- Top of a tractor's right front wheel arch; it also carries a headlamp.
- Seat: a steel floor plate that slopes down 21° toward the front. Datum: a line on the plate's plane, 1,170 mm from the tractor's middle; u runs down the slope, from the point where the rear neighbour's welded edge meets the line.
- The plate has five tapped M6 holes, 115 inboard of the line, at u = 60 to 700 in steps of 160. It ends 6 inboard of the line.
- Outboard, the surface must fall by another 19°. In that plane, w outward from the line, the welded neighbours' edges pass (−181, 215), (−96, 259), (498, 465) and (986, 465).
- Headlamp: 1.5 kg, at u = 850, w = 300; two M6 screws from below, 120 apart across the slope, and a lead.
- Mud and stones from below.
- 25 a year.

Two planes that meet at 19° are one sheet with one bend. I take 3 mm S235: its edges are welded to the fender and the ledge, and it stands the stones that the tyre throws.

The inner leg is a flange 150 mm wide that lies on the floor plate. Five 6.6 mm holes match the plate's threads, so the wing is unscrewed from above. The plate stops 6 mm short of the bend line, which leaves room for the bend's radius of 6 mm.

The outer leg's outline simply joins the neighbours' corners, 986 mm down the slope and 465 mm wide at the front. Cut that way, each weld runs along a straight edge.

The headlamp needs no bracket: two 6.6 mm holes take its screws, and a 25 mm hole between them takes the lead. All holes come with the laser cut.

The model, in CadQuery:

```python
"""Right wing, drawn in its place on the tractor: X forward, Y to the left, Z up, from the ground under the rear axle. The zero of the brief's u and w is at (3110, -1170, 1899)."""

from math import cos, radians, sin, tan
import cadquery as cq

DRAFT = 1.2
SILL_GAP = 10
GLAND = 25
BODY_HALF = 1250
SKIRT_HALF = 1310
SILL_LOW = 1912
SKIRT_BEVEL = 32
SILL_END = (3110, SILL_LOW)
NOSE_FOOT = (3868, 1619)
SKIRT_END = (2205, 1058)
FENDER_T, FENDER_R = 3, 6  # the front fenders are folded steel, since a formed flange would stand in the tyre's way
FLARE = [(2990, -1415), (3520, -1610), (3975, -1610)]  # their outer face from above: crease, shoulder and tip
WING_IN = 1020
WING_BEND = 1170
WING_ROLL = 19
WING_SCREWS = [(u, -1055) for u in range(60, 800, 160)]
HEADLAMP = (850, -300)
HEADLAMP_SCREWS = [(0, -60), (0, 60)]
CLEAR = {3: 3.4, 4: 4.5, 5: 5.5, 6: 6.6, 8: 9, 10: 11, 12: 13.5, 16: 17.5, 20: 22, 24: 26}

run, rise = NOSE_FOOT[0] - SILL_END[0], NOSE_FOOT[1] - SILL_END[1]
WING_TOP = cq.Plane(origin=(SILL_END[0], 0, SILL_LOW - SILL_GAP - FENDER_T), xDir=(run, 0, rise), normal=(-rise, 0, run))  # the face that the wings are screwed to
roll = radians(WING_ROLL)
WING_SLOPE = cq.Plane(
    origin=WING_TOP.toWorldCoords((0, -WING_BEND, 0)),
    xDir=WING_TOP.xDir,
    normal=WING_TOP.zDir * cos(roll) - WING_TOP.yDir * sin(roll),
)


def on_wing(point, way):
    """Where a line through the point meets the wing's underside."""
    normal = WING_SLOPE.zDir
    return point + way * ((WING_SLOPE.origin - point).dot(normal) / way.dot(normal))


def under_wing(x, y):
    """The point of the right wing's underside above (x, y)."""
    return on_wing(cq.Vector(x, y, 0), cq.Vector(0, 0, 1))


PEAK, SHOULDER, WING_TIP = [under_wing(*spot) for spot in FLARE]
skirt_corner = cq.Vector(SKIRT_END[0] + (BODY_HALF - SKIRT_HALF) * tan(radians(DRAFT)), -SKIRT_HALF, 0)
ledge_way = (skirt_corner - cq.Vector(*FLARE[0], 0)).normalized()
inward = ledge_way.cross(cq.Vector(0, 0, 1))
ledge_edge = cq.Vector(PEAK.x, PEAK.y, WING_TOP.origin.z) + inward * SKIRT_BEVEL
HIP = on_wing(ledge_edge, ledge_way)  # where ledge, bevel and wing meet

hip, peak, shoulder, tip = [
    WING_SLOPE.toLocalCoords(spot).toTuple()[:2] for spot in (HIP, PEAK, SHOULDER, WING_TIP)
]
WING_L = tip[0]
setback = FENDER_R * tan(roll / 2)


def on_bend(radius, angle):
    """A point of the bend's section, at an angle from the flange's end."""
    return (-WING_BEND + setback - radius * sin(angle), -FENDER_R + radius * cos(angle))


# flange and bend
flange = (
    cq.Workplane(cq.Plane(origin=WING_TOP.origin, xDir=(0, 1, 0), normal=WING_TOP.xDir))
    .moveTo(-WING_IN, 0)
    .lineTo(*on_bend(FENDER_R, 0))
    .threePointArc(on_bend(FENDER_R, roll / 2), on_bend(FENDER_R, roll))
    .lineTo(*on_bend(FENDER_R + FENDER_T, roll))
    .threePointArc(on_bend(FENDER_R + FENDER_T, roll / 2), on_bend(FENDER_R + FENDER_T, 0))
    .lineTo(-WING_IN, FENDER_T)
    .close()
    .extrude(WING_L)
)

# sloping leg, from the bend to the flare
wing = (
    cq.Workplane(WING_SLOPE)
    .polyline([(-setback * hip[0] / hip[1], -setback), hip, peak, shoulder, tip, (WING_L, -setback)])
    .close()
    .extrude(FENDER_T)
)

screw_holes = cq.Workplane(WING_TOP).pushPoints(WING_SCREWS).circle(CLEAR[6] / 2).extrude(FENDER_T)
lamp_holes = (
    cq.Workplane(WING_SLOPE)
    .pushPoints([(HEADLAMP[0] + u, HEADLAMP[1] + v) for u, v in HEADLAMP_SCREWS])
    .circle(CLEAR[6] / 2)
    .extrude(FENDER_T)
)
gland_hole = cq.Workplane(WING_SLOPE).pushPoints([HEADLAMP]).circle(GLAND / 2).extrude(FENDER_T)

result = flange.union(wing).cut(screw_holes).cut(lamp_holes).cut(gland_hole)
```
